Outgoing cables of a switchboard are bolted to three copper blades that stand out of an insulating barrier. With the cable door open, these joints must be out of reach, and the phases shut off from each other.

- Blades: 20 mm high, 5 mm thick, 35 mm apart one above the other, 65 mm proud of the barrier.
- Each takes a lug in line with it. Allow 70 mm past the blade's end for the lug, 15 mm ahead of the blade for bolts and 30 mm behind it.
- Barrier: 10 mm thick, with two 7 mm holes. They lie 16 mm behind the blades' front faces, 56 mm above and below the middle blade's centre.
- The barrier's front edge lies 15 mm ahead of the blades' front faces, with 25 mm of free room ahead of it. Each blade sits at the back of a notch 20.6 mm high, which is open to that edge.
- Core diameters differ from site to site, so the cable entries are made there.
- The electrician takes the cover off and refits it without tools.
- Terminals may run 70 K above a 40 °C room.
- 400 V; five circuits a board, 1,000 covers a year.

Terminals at 40 + 70 = 110 °C, entries cut on site and refitting by hand all point to a soft, heat-resistant cover. I mould it in silicone, in one piece.

It is a box 63 × 107.5 mm and 150 mm long with three cells, one for each blade and lug. Bare blades would have only 15 mm of air between them; a 2.5 mm wall now stands in each gap, so a loose strand cannot bridge two phases straight across.

At the barrier a plain rim would not shut the cells. Their front wall stands 3 mm past the barrier's edge, and the notches are open there: each cell would have a hole 18 mm deep and 20.6 mm high ahead of its blade, by which a strand could stray from one phase to the next. So the front wall has a lip over the full 107.5 mm of height, 10 mm long and 5 mm thick, from 20.5 to 15.5 mm ahead of the blades. It reaches past the rim and covers the barrier's edge with 0.5 mm to spare. Bolts that stand 15 mm ahead of the blades also pass it with 0.5 mm to spare.

The lip alone doesn't part the phases: the notches go right through the barrier, and a strand can pass behind it from one notch to the next. So I ask the barrier's designer for a block of insulating laminate in each notch, ahead of its blade: 14.5 mm deep, 20 mm high and 10 mm thick, flush with the barrier's edge. It is glued in with silicone once barrier and blades are in place, before any lug is bolted on. Only with these blocks in place are the phases shut off from each other.

The cells are 58 mm deep from front to back, 18 mm of it ahead of the blade's front face for the bolts. They are 147.5 mm long, which leaves 82.5 mm past the blade for the lug. The far end is closed by 2.5 mm of rubber and is pierced to suit each core, so the entry fits closely.

Two moulded studs hold the boot. Their 8 mm heads squeeze through the barrier's 7 mm holes and spread behind it, and a pull brings them out again. A draft of 0.25° is enough, because rubber gives as it leaves the core. It also stretches past the lip, which overhangs the cells by 2.5 mm.

The part in CadQuery (millimetres):

```python
"""Terminal boot 250 A. Shuts each terminal and lug of one feeder in a cell of its own. Its studs snap into the barrier; its end is pierced on site for the cores.

z = 0 is the barrier's outer face, and z points out along the blades; x runs back from the blades' front faces, y up from the middle blade's centre.
BOOT_YS and BOOT_STUD_Y are measured along x.
"""

import cadquery as cq

DRAFT = 1
BOARD = 10
BOOT_L, BOOT_YS, BOOT_WALL, BOOT_STUD, BOOT_STUD_Y, BOOT_BARB = 150, (-18, 40), 2.5, 7, 16, 0.5
PITCH = 35
BLADE_TOOTH, LIP_GAP = 15, 0.5  # from the blades' front faces to the barrier's front edge, and from there to the lip


def block(width, height, radius, length):
    """A drafted block with rounded corners, standing on the origin."""
    sketch = cq.Sketch().rect(width, height).vertices().fillet(radius)
    return cq.Workplane("XY").placeSketch(sketch).extrude(length, taper=DRAFT / 4)


(y0, y1), wall, r = BOOT_YS, BOOT_WALL, BOOT_STUD / 2
middle = (y0 + y1) / 2

part = block(y1 - y0 + 2 * wall, 3 * PITCH + wall, 2 * wall, BOOT_L).translate((middle, 0, 0))

# a stud with its collar and barb
stud = (
    cq.Workplane("XZ")
    .polyline([
        (0, 2 * wall),
        (r + 1.5, 2 * wall),
        (r + 1.5, 0),
        (r, 0),
        (r, -BOARD),
        (r + BOOT_BARB, -BOARD),
        (r - 1.5, -BOARD - r),
        (0, -BOARD - r),
    ])
    .close()
    .revolve(360, (0, 0), (0, 1))
)
for side in (-1, 1):
    part = part.union(stud.translate((BOOT_STUD_Y, side * (1.5 * PITCH + r), 0)))

# a lip over the barrier's front edge; the barrier still needs a block glued into each notch, ahead of its blade
lip = cq.Workplane("XY").box(wall - y0 - BLADE_TOOTH - LIP_GAP, 3 * PITCH + wall, BOARD, centered=(False, True, False))
part = part.union(lip.translate((y0 - wall, 0, -BOARD)))

# a cell for each pole
cell = block(y1 - y0, PITCH - wall, wall, BOOT_L - wall)
for k in (-1, 0, 1):
    part = part.cut(cell.translate((middle, k * PITCH, 0)))

result = part.edges(">Z").fillet(wall)
```
